- Upper member of an exoskeleton's telescopic shank. All distances run down from the knee axis.
- Top end: a 12.2 mm socket in the knee's arm, from 18.8 to 88. Two 4.2 mm standoffs cross it at 27 and 62, pointing at the leg.
- Lower end: a sleeve of 12.1 mm bore slides on it. The sleeve's top can be set from 88 to 158. Another pipe inside the sleeve can come up to 203.
- An M2 stop screw at 195, on the leg side, runs in the sleeve's slot and keeps the lower leg from turning or pulling out.
- A 3 mm sensor lead enters from the leg side at 77 through a bush of 15.8 x 5.8 mm, long side along the pipe, and runs down inside.
- Worst bending: 12 N m fore and aft at 88.
- Quantity: five a year.

Stock aluminium tube, 12 mm outside with a 2 mm wall, suits both the socket and the sliding sleeve. It is sawn and faced to 181 mm, from 19 to 200, which leaves 3 mm to the other pipe at the shortest setting.

Bending peaks where the pipe leaves the arm: 12,000 / 136 mm3 = 88 MPa, about a third of what 6061-T6 yields at. A 1 mm wall would carry the bending too, at 137 MPa, but would give the M2 stop screw only two and a half turns of thread. The 2 mm wall gives five.

The standoffs pass 4.3 mm holes through both walls. The lead's slot, 16 x 6 mm, is milled through the leg-side wall only. There it lies near the neutral axis of fore-and-aft bending and costs little strength. The 8 mm bore leaves the lead plenty of room. Both ends are chamfered by 0.3 mm inside and out.

The model, in build123d:

```python
"""Upper pipe."""

from build123d import *

EDGE = 0.3
PULLEY_SCREW_R, ARM_SCREW_L = 27, 62
LEAD_EXIT_L = 77
LEAD_EXIT = (16, 6)
PIPE_D = 12
UPPER_WALL = 2
UPPER_PIPE = (19, 200)
STOP_SCREW_AT = 195
CROSS_HOLE = 4.3
Y = Vector(0, 1, 0)


def facing(point, way):
    """A place on a face, with z out of it."""
    return Plane(origin=point, z_dir=way).location


def rims(part, *diameters):
    """The round edges of these diameters."""
    return part.edges().filter_by(GeomType.CIRCLE).filter_by(lambda edge: any(abs(2 * edge.radius - d) < 0.01 for d in diameters))


PIPE_SCREWS = (PULLEY_SCREW_R, ARM_SCREW_L)


def pipe(d, wall, ends):
    with BuildPart() as tube:
        with BuildSketch(Plane.XY.offset(-ends[1])):
            Circle(d / 2)
            Circle(d / 2 - wall, mode=Mode.SUBTRACT)
        extrude(amount=ends[1] - ends[0])
        chamfer(rims(tube, d, d - 2 * wall), EDGE)
    return tube.part


with BuildPart() as tube:
    add(pipe(PIPE_D, UPPER_WALL, UPPER_PIPE))
    with Locations(*[facing((0, 0, -far), Y) for far in PIPE_SCREWS]):
        Hole(CROSS_HOLE / 2)
    with BuildSketch(Plane.XZ):
        with Locations((0, -LEAD_EXIT_L)):
            SlotOverall(*LEAD_EXIT, rotation=90)
        with Locations((0, -STOP_SCREW_AT)):
            Circle(2 / 2)
    extrude(amount=-PIPE_D, mode=Mode.SUBTRACT)

result = tube.part
```
